Six upright brass rods form a 2.56 GHz antenna on a drone, and this piece holds them in line. The datum lies 24 mm below a crossbar's axis, x forward. The rods: 4 mm at x = 54, z = ±67; a driven pair of 4 mm at x = 88, each 47 long, inner ends 4 apart; 3 mm at x = 101, z = -34 to 15; 6 mm at x = 122, z = -27 to 2; 3 mm at x = 151, z = -27 to 8. A clamp's lug meets its outboard face, y = -4, with an M3 bolt at x = -1, z = 4, and ends at z = -2. A 2 mm feed line comes along the inboard side, soldered to the driven pair beforehand. It must insulate, outdoors; 150 a year.

The piece must not conduct, and the rods' places decide how the antenna works, so I print it in PA12 powder with every seat in one part. It is a beam 8 wide and 9 high, 163 long, raised at the root round its bolt. A ledge under the clamp's lug keeps it level, since one bolt alone would let it swing.

Four rods are glued into holes 0.3 mm over size, with 10 mm bosses round the first and the thickest. The hole for the 6 mm rod is blind and sets its height.

The driven pair arrives with its leads soldered on and cannot be threaded through holes. It is laid from the inboard side into two troughs, against a 4 mm web that sets the gap, and a pocket round the joints is filled with potting. A groove past the first boss guides the feed line.

The model, in FreeCAD:

```python
"""Antenna boom. Its origin lies under the crossbar's axis, on the boom's own."""

from math import cos, pi, radians, sin
import FreeCAD as App
import Part
from FreeCAD import Vector

SIDES = (1, -1)
M3_FREE = 3.4
PRINT_PLAY = 0.4
BAR_X = -17
BAR_Z = 411
CLAMP_LUG = 26
CLAMP_BOLT = (-1, -20)
BOOM_Z, BOOM_W, BOOM_H, BOOM_END, DRIVEN_X, DRIVEN_GAP, DRIVEN_BLOCK = 387, 8, 9, 136, 71, 4, 33
ROD_PLAY, NUT_POCKET = 0.3, 2
FEED_LINE_D, BOOM_TIE_X, POT_SIZE, POT_FLOOR = 2, (20, 56), (6.4, 14), 1.5  # RG178; the pocket in which its joints are potted
RODS = {"Reflector rod": (37, 4, 134, -67), "Driven rod": (DRIVEN_X, 4, 47, DRIVEN_GAP / 2), "Long director": (84, 3, 49, -34),
        "Tuning stub": (105, 6, 29, -27), "Short director": (134, 3, 35, -27)}


def ring(d, count, start=0):
    return [(d / 2 * cos(a), d / 2 * sin(a)) for a in (radians(start + k * 360 / count) for k in range(count))]


def about(size, middle=0):
    return middle - size / 2, middle + size / 2


def prism(corners, span):
    """Extrudes a polygon with corners (x, z) over a span of y."""
    low, high = span
    points = [Vector(x, low, z) for x, z in corners]
    return Part.Face(Part.makePolygon(points + points[:1])).extrude(Vector(0, high - low, 0))


def block(x, y, z):
    return Part.makeBox(*(abs(s[1] - s[0]) for s in (x, y, z)), Vector(min(x), min(y), min(z)))


def upright(d, x, span):
    """A cylinder along z, on the boom's middle plane."""
    return Part.makeCylinder(d / 2, abs(span[1] - span[0]), Vector(x, 0, min(span)))


lug, half = BAR_Z - BOOM_Z - CLAMP_LUG, BOOM_H / 2
bolt = (CLAMP_BOLT[0], BAR_Z - BOOM_Z + CLAMP_BOLT[1])
feed, trough = DRIVEN_X - BAR_X, RODS["Driven rod"][1] + ROD_PLAY

# Side profile: x, z and corner radius
corners = [(-8, -half, 2), (BOOM_END - BAR_X + 2, -half, 2), (BOOM_END - BAR_X + 2, half, 2), (22, half, 20), (8, half + 7, 3), (-8, half + 7, 3)]
piece = prism([c[:2] for c in corners], about(BOOM_W))
for x, z, radius in corners:
    piece = piece.makeFillet(radius, [e for e in piece.Edges if e.CenterOfMass.isEqual(Vector(x, 0, z), 1e-5)])

ledge = block((-5, 4), (-BOOM_W / 2 - 8, 0), (-half, lug))  # a ledge under the clamp's lug keeps the boom level
driven = block(about(9, feed), about(BOOM_W + 1), about(DRIVEN_BLOCK))
driven = driven.makeFillet(1.5, [e for e in driven.Edges if e.BoundBox.ZLength > 1])
bosses = [upright(10, RODS[name][0] - BAR_X, about(BOOM_H)) for name in ("Reflector rod", "Tuning stub")]
piece = piece.multiFuse([ledge, driven] + bosses).removeSplitter()

piece = piece.cut(Part.makeCylinder(M3_FREE / 2, BOOM_W, Vector(bolt[0], -BOOM_W / 2, bolt[1]), Vector(0, 1, 0)))
nut = [(bolt[0] + u, bolt[1] + v) for u, v in ring(5.9 / cos(pi / 6), 6)]
piece = piece.cut(prism(nut, (BOOM_W / 2 - NUT_POCKET, BOOM_W / 2)))  # holds the nut
for name, (x, d, length, foot) in RODS.items():
    if name != "Driven rod":
        piece = piece.cut(upright(d + ROD_PLAY, x - BAR_X, (foot, foot + length)))
# The driven rods, with their leads soldered on, are laid into two troughs from the inboard side, against the web that sets their gap
for side in SIDES:
    span = (side * DRIVEN_GAP / 2, side * DRIVEN_BLOCK / 2)
    piece = piece.cut(upright(trough, feed, span))
    piece = piece.cut(block(about(trough, feed), (0, BOOM_W), span))
piece = piece.cut(block(about(POT_SIZE[0], feed), (POT_FLOOR, BOOM_W), about(POT_SIZE[1])))
piece = piece.cut(block((BOOM_TIE_X[0] - BAR_X, feed), (BOOM_W / 2, BOOM_W), about(FEED_LINE_D + PRINT_PLAY)))  # the feed line's groove

result = piece.removeSplitter()
Part.show(result)
```
